A drone's camera head tilts by hand between two brackets, and this is the left one, needed 60,000 times a year. Taking the tilt axis and the craft's centre plane as datum, the head's 5 mm trunnion ends 15.5 mm out and its thrust collar 12.2 mm out; the trunnion is hollow, and four 0.4 mm cores come out of its end, must turn toward the tail and run on into the belly tray. That tray's front wall is 1.2 mm thick, starts 13.8 mm behind the axis and has an opening from 12.15 to 15.3 mm out and from 0.9 mm below to 6.0 mm above the axis, with free room behind it inward to 11 mm and back to 19.3 mm behind the axis; the tray parts through this opening, 0.6 mm above the axis, and its lid goes on after the bracket is laid in; the ground is 10.4 mm below the axis, and a finger may press on the head with 20 N, shared with the other bracket.

Bearing, fixing and cable duct can be one piece if the bracket is a hollow cup, so it is moulded in ABS, open toward the head, with one slide.

A disc of 8.7 mm radius stays 1.7 mm off the ground. Its bearing is a 7.2 mm boss with a 5.2 mm bore, and the trunnion enters it by 3.2 mm, so the head stays in when the bracket flexes outward. The outside steps out in two rings to 18.6 mm, and the bore runs out to 17.3 mm. That leaves 1.8 mm beyond the trunnion's end, where the cores can turn; a slot in the boss, 1.6 mm wide at its mouth and 1.5 mm at its floor, lets them out toward the tail in two layers, as four side by side would need 1.6 mm.

A channel-shaped tang carries the cores on through the tray's wall. It hooks inward behind that wall to 11.1 mm, so no screw is needed, and its loaded walls are 1.2 mm against 1.0 mm in its web and in the disc's rim. The disc's face is 1.2 mm too, and 2.0 mm under the smaller ring, where a sink mark may show. There is also a 1.4 mm hole ahead of the axis.

The model, in FreeCAD:

```python
"""Left cheek. Its bearing is slotted for the camera's lead.

The constants use the craft's axes: x out from its centre plane, y toward the tail, z up from the ground.
The part itself is drawn from the tilt axis and the centre plane: z outward, x toward the tail, y up.
"""

import math
import FreeCAD as App
import Part
from FreeCAD import Vector

WALL = 1.0
DRAFT = 1.0
RIB_DRAFT = 0.5
PLAY = 0.2
BELLY_Z = 8.5
HULL_Y = -68.5
CAM_Y, CAM_Z = -82.3, 10.4  # the tilt axis, in the middle of the cheeks' discs
TRAY_PLAN = [(16.3, HULL_Y), (16.3, -62.5), (14.1, -60.3), (14.1, -22.7)]
TRAY_FLOOR = BELLY_Z + WALL
TRAY_TOP = 17.4
HOOK_WALL = 1.2  # of the tray's ends and of the tangs, which carry the head
CHEEK_R, CHEEK_X, CHEEK_EDGE, CHEEK_REAR = 8.7, (12.3, 16.5), 0.6, (6.5, 16.9)  # the last: from z, to z where it meets the tray
CHEEK_HOLE = (-6.8, 1.4)  # ahead of the axis, d
CHEEK_RINGS, RING_EDGE = [(6.9, 17.8), (5, 18.6)], 0.3  # radius, x
TANG_Y, TANG_HOOK_X, TANG_PLAY = -63.2, 11.1, 0.05  # a cheek's tang lies between tray and lid, hooked behind their front wall
TRUNNION_D = 5
BEARING_DS, CABLE_SLOT = (7.2, 8.8), 1.6  # the bosses in the left and the right cheek


def prism(lower, upper, z0, z1):
    """A flat-sided solid from the lower outline at z0 to the upper one at z1."""
    a = [Vector(x, y, z0) for x, y in lower]
    b = [Vector(x, y, z1) for x, y in upper]
    rings = [a, b] + [[a[i - 1], a[i], b[i], b[i - 1]] for i in range(len(a))]
    faces = [Part.Face(Part.makePolygon(ring + ring[:1])) for ring in rings]
    return Part.makeSolid(Part.makeShell(faces))


def slab(x0, x1, y0, y1, z0, z1, angle=0):
    """A block that narrows from z0 to z1 by the draft."""
    if not angle:
        return Part.makeBox(x1 - x0, y1 - y0, z1 - z0, Vector(x0, y0, z0))
    d = (z1 - z0) * math.tan(math.radians(angle))
    lower = [(x0, y0), (x1, y0), (x1, y1), (x0, y1)]
    upper = [(x0 + d, y0 + d), (x1 - d, y0 + d), (x1 - d, y1 - d), (x0 + d, y1 - d)]
    return prism(lower, upper, z0, z1)


def pin(x, y, d, root, tip, angle=RIB_DRAFT):
    """A round post or core pin, d across at its tip."""
    high = abs(tip - root)
    return Part.makeCone(d / 2 + high * math.tan(math.radians(angle)), d / 2, high, Vector(x, y, root), Vector(0, 0, tip - root))


def lead_in(x, y, d, z, way, size=0.3):
    """The chamfer at the mouth of a hole that runs from z along way."""
    return Part.makeCone(d / 2 + size + 0.1, d / 2 - 0.1, size + 0.2, Vector(x, y, z - 0.1 * way), Vector(0, 0, way))


def turned(profile):
    """A profile (r, z) revolved about z."""
    points = [Vector(r, 0, z) for r, z in profile]
    return Part.Face(Part.makePolygon(points + points[:1])).revolve(Vector(0, 0, 0), Vector(0, 0, 1), 360)


def polar(r, angle):
    return r * math.cos(math.radians(angle)), r * math.sin(math.radians(angle))


def cheek_skin(inset):
    """The left cheek about the tilt axis: z outward, x toward the tail, y up."""
    r, back, (inner, outer) = CHEEK_R - inset, HULL_Y - CAM_Y - 0.1 - inset, CHEEK_X
    low, high = ((back, z - CAM_Z + s * 1.3 * inset) for z, s in zip(CHEEK_REAR, (1, -0.9)))
    # the directions in which the flat sides touch the disc
    under, over = (math.degrees(math.atan2(p[1], p[0]) + s * math.acos(r / math.hypot(*p))) for p, s in ((low, -1), (high, 1)))

    def rear(d):
        """The outline behind the disc, d further in."""
        corners = []
        for angle in (under, over):
            c, s = polar(1, angle)
            corners.append((back - d, (r - d - (back - d) * c) / s))
        return [(0, 0), polar(r - d, under), *corners, polar(r - d, over)]

    z0, z1 = inner - inset, outer - 1.2 * inset
    narrowing = (z1 - z0) * math.tan(math.radians(DRAFT))
    disc = Part.makeCone(r, r - narrowing, z1 - z0, Vector(0, 0, z0), Vector(0, 0, 1), 360 + under - over)
    disc.rotate(Vector(0, 0, 0), Vector(0, 0, 1), over)
    solid = disc.fuse(prism(rear(0), rear(narrowing), z0, z1)).removeSplitter()
    if inset:
        ring, x = CHEEK_RINGS[0]
        return solid.fuse(pin(0, 0, 2 * (ring - inset), inner, x - 1.2 * inset)).removeSplitter()
    steps = [p for (ring, x), foot in zip(CHEEK_RINGS, (outer - 1, CHEEK_RINGS[0][1])) for p in ((ring, foot), (ring - 0.03, x - RING_EDGE), (ring - RING_EDGE, x))]
    rim = [e for e in solid.Edges if all(abs(v.Z - z1) < 1e-4 for v in e.Vertexes)]
    solid = solid.Solids[0].makeFillet(CHEEK_EDGE, rim)
    return solid.fuse(turned([(0, outer - 1), *steps, (0, CHEEK_RINGS[-1][1])])).removeSplitter()


def tang(inset):
    """The channel by which a cheek enters the tray, and through which the camera's lead runs."""
    edge = TANG_PLAY + inset * HOOK_WALL / WALL
    low, high = TRAY_FLOOR + edge - CAM_Z, TRAY_TOP - WALL - edge - CAM_Z
    return slab(HULL_Y - CAM_Y - WALL - 0.05 - inset, TANG_Y - CAM_Y + inset, low, high, CHEEK_X[0] - inset, TRAY_PLAN[0][0] - WALL - 3 * TANG_PLAY - inset)


def cheek_hole():
    x, d = CHEEK_HOLE
    return Part.makeCylinder(d / 2, CHEEK_R + 15, Vector(x, 3, sum(CHEEK_X) / 2 + 0.3), Vector(0, 1, 0))


def cheek(boss):
    """A cup with the bearing for one trunnion."""
    inner, floor = CHEEK_X[0], CHEEK_RINGS[0][1] - WALL / 2
    cup = cheek_skin(0).fuse(tang(0)).removeSplitter()
    # hooks behind the tray's front wall
    box = tang(0).BoundBox
    cup = cup.fuse(slab(HULL_Y - CAM_Y + HOOK_WALL + 3 * TANG_PLAY, box.XMax, box.YMin, box.YMax, TANG_HOOK_X, inner)).removeSplitter()
    for core in (cheek_skin(WALL), tang(WALL), slab(0, box.XMax + 1, box.YMin + HOOK_WALL, box.YMax - HOOK_WALL, 0, inner), cheek_hole()):
        cup = cup.cut(core)
    cup = cup.removeSplitter().fuse(pin(0, 0, boss, floor - 0.5, inner)).removeSplitter()
    cup = cup.cut(pin(0, 0, TRUNNION_D + PLAY, inner - 1, floor))
    return cup.cut(lead_in(0, 0, TRUNNION_D + PLAY, inner, 1)).removeSplitter()


part = cheek(BEARING_DS[0])
part = part.cut(slab(0, BEARING_DS[0] / 2 + 0.5, -CABLE_SLOT / 2, CABLE_SLOT / 2, CHEEK_X[0] - 1, CHEEK_RINGS[0][1] - WALL, RIB_DRAFT))

result = part.removeSplitter()
Part.show(result)
```
